- Job: a diagonal brace between a gantry column and the runway beam above it. It stiffens the corner when a bridge runs into its end stops.
- Datum: the middle of the upright end plate at the column.
- Other end: a level plate above, with its face 1,065 mm higher and its middle 1,269 mm out.
- Both plates: M12 screws with 24 mm washers stand 107 mm from the middle in the brace's plane, movable by 6 mm, and 93 mm from it across that plane. Screws are put in from the sides. A hole in the plate's middle opens to the air while the brace is welded; once bolted on, the plate lies against a solid pad that covers it.
- Load: 30 kN, push or pull.
- Dry hall; 96 needed a year.

The two plates give a straight line at 40° to the level, 1,657 mm long. A rectangular S235 tube, 100 x 150 x 5, fills it with two saw cuts: 40° off square at the column and 50° at the beam.

The 150 mm side lies across the plane of the brace. Its walls are then 75 mm from the middle, and the washers begin at 81 mm, so 6 mm is left for weld and tool. In the plane, the slanted ends are 131 and 156 mm long and stay between the screws.

Stress is small: 30 kN on about 2,300 mm² is 13 N/mm². The section is there for stiffness, and shortens by only 0.1 mm under that load. The tube needs no vent of its own, because the plates' holes open into it.

The model, in build123d:

```python
"""Long knee. The origin is the middle of the column plate's face; z runs up along the sloping tube to the beam, x lies in the brace's plane and points up and back toward the column."""

import math
from collections import namedtuple
from build123d import *

Tube = namedtuple("Tube", "w h wall r")  # walls of closed tubes
HEAD_Z = 2720
HEAD_T = 20
PAD_T = 20
PLATE_T = 15
KNEE = Tube(100, 150, 5, 10)
Knee = namedtuple("Knee", "name z slope")
LONG_KNEE = Knee("Long knee", 1685, 40)
LEVEL_GAP = 25
SEAT_T = 20
BEAM_BOTTOM = HEAD_Z + HEAD_T + LEVEL_GAP + SEAT_T
PITCH = {6: 1, 8: 1.25, 10: 1.5, 12: 1.75, 16: 2, 20: 2.5}
COUNTERBORE, COUNTERBORE_DEPTH = 18, 11  # DIN 974, for M10
X, Y, Z = Vector(1, 0, 0), Vector(0, 1, 0), Vector(0, 0, 1)
STANDING = (Align.CENTER, Align.CENTER, Align.MIN)


def polar(radius, degrees):
    return radius * math.cos(math.radians(degrees)), radius * math.sin(math.radians(degrees))


def on(origin, z=Z, x=None):
    """A place with its z axis along z and its x axis along x."""
    return Plane(origin, x_dir=x if x is not None else Y if abs(Vector(z).X) > 0.9 else X, z_dir=z).location


def drill(holes):
    """Cuts a hole table into the piece that is being built."""
    for d, depth, kind in sorted({hole[2:] for hole in holes}):
        with Locations(*[on(hole.at, hole.along) for hole in holes if hole[2:] == (d, depth, kind)]):
            Cylinder(d / 2, depth, align=STANDING, mode=Mode.SUBTRACT)
            if kind == "blind":
                Cylinder((d - PITCH[d]) / 2, depth + 2 * PITCH[d], align=STANDING, mode=Mode.SUBTRACT)
            if kind == "countersunk":
                Cone(d, 0, d, align=STANDING, mode=Mode.SUBTRACT)
            if kind == "counterbored":
                Cylinder(COUNTERBORE / 2, COUNTERBORE_DEPTH, align=STANDING, mode=Mode.SUBTRACT)


def tube(size, length, holes=(), start=0):
    with BuildPart() as part:
        with BuildSketch(Plane.XY.offset(start)):
            RectangleRounded(size.w, size.h, size.r)
            RectangleRounded(size.w - 2 * size.wall, size.h - 2 * size.wall, size.r - size.wall, mode=Mode.SUBTRACT)
        extrude(amount=length)
        drill(holes)
    return part.part


def knee_length(knee):
    return (BEAM_BOTTOM - PAD_T - PLATE_T - knee.z) / math.sin(math.radians(knee.slope))


size = KNEE
length = knee_length(LONG_KNEE)
slope = LONG_KNEE.slope
holes = ()

cos, sin = polar(1, slope)
with BuildPart() as part:
    add(tube(size, 3 * length, holes, -length))
    split(bisect_by=Plane((0, 0, 0), z_dir=(-sin, 0, cos)))
    split(bisect_by=Plane((0, 0, length), z_dir=(-cos, 0, -sin)))

result = part.part
```
